- Presses a roll onto welding wire in a feeder. Two work side by side as mirror images, with pivots 22 mm apart.
- Datum: pivot axis; x away from the other arm, z up.
- Pivot: an 8 mm shoulder screw with 12.2 mm between its faces, less a 0.95 mm shim each side.
- Roll: a ball bearing, 10 × 30 × 9 mm, at x 13, z -23, held by an M10 screw. A 1 mm shim ring, 16 mm across, keeps its outer ring off the arm.
- Spring: pushes down at x 41, z -4.5 with about 85 N. Its 5 mm stud and a 6.7 mm sleeve stand through the arm there, and must swing out sideways, away from the pivot, to release it.
- The wire needs about 270 N under the roll.
- The arm is lifted by hand to thread wire.
- 600 a year.

Lever lengths give the pinch: 85 × 41 / 13 = 268 N. The arm is milled from 6061-T6 flat bar, 10 mm thick, which leaves 0.3 mm of play between the shims.

Every hole and slot goes right through and the shape is the same from both faces, so one piece turned over serves both sides. The pivot and roll bosses have a 9.5 mm radius, which keeps 3 mm between the two arms at their pivots.

The outer bar is 12 mm high. At the roll it bends under 85 × 28 = 2.4 N m, which gives about 10 MPa. Its end is an open fork 6.9 mm wide, so the stud and sleeve swing out with the spring's setting untouched. Only 1.55 mm remains on each side of the fork, but these tines stand on edge and carry about 43 N each.

The pivot hole is reamed to 8 mm, and the roll's M10 thread is cut in the arm.

The model, in OpenSCAD:

```openscad
/* Pressure arm, drawn flat: y here is the brief's z, x 0 lies midway between the two arms, and the pivot is at (11, 148). */

$fn = 96;

ROLL_D = 30;
ROLL_X = 24;
ROLL_Z = 95;
PIVOT = [11, 148];
LEVER_T = 10;
LEVER_H = 12;
LEVER_TOP = 143.5;
LEVER_END = 58;
FORK_W = 6.9;
STUD_PIVOT = [52, 124.5];
IDLER = [10, 30, 9];  // 6200 as pressure roll

IDLER_Z = ROLL_Z + (ROLL_D + IDLER[1]) / 2;
BOSS_R = 9.5;
INNER_R = 4.5;
END_R = 2;
eps = 0.01;

module lever_outline() {
    low = LEVER_TOP - LEVER_H;
    // inner corners
    offset(r = -INNER_R) offset(delta = INNER_R)
        union() {
            hull() {
                translate([ROLL_X, IDLER_Z]) circle(BOSS_R);
                translate(PIVOT) circle(BOSS_R);
            }
            translate([ROLL_X, IDLER_Z]) square([BOSS_R, LEVER_TOP - IDLER_Z]);
            // arm with rounded end
            offset(r = END_R) offset(delta = -END_R)
                translate([ROLL_X - 6, low]) square([LEVER_END - ROLL_X + 6, LEVER_H]);
        }
}

// The slot in which the tension stud lies, open at the arm's end.
module lever_fork() {
    translate([STUD_PIVOT[0], LEVER_TOP + eps, 0])
        rotate([90, 0, 0])
            linear_extrude(LEVER_H + 0.5 + eps)
                hull() {
                    circle(d = FORK_W);
                    translate([14, 0]) circle(d = FORK_W);
                }
}

module through_hole(place, d) {
    translate(place) cylinder(d = d, h = LEVER_T + 2 * eps, center = true);
}

difference() {
    linear_extrude(LEVER_T, center = true) lever_outline();
    lever_fork();
    through_hole([ROLL_X, IDLER_Z, 0], 10);
    through_hole([PIVOT[0], PIVOT[1], 0], 8);
}
```
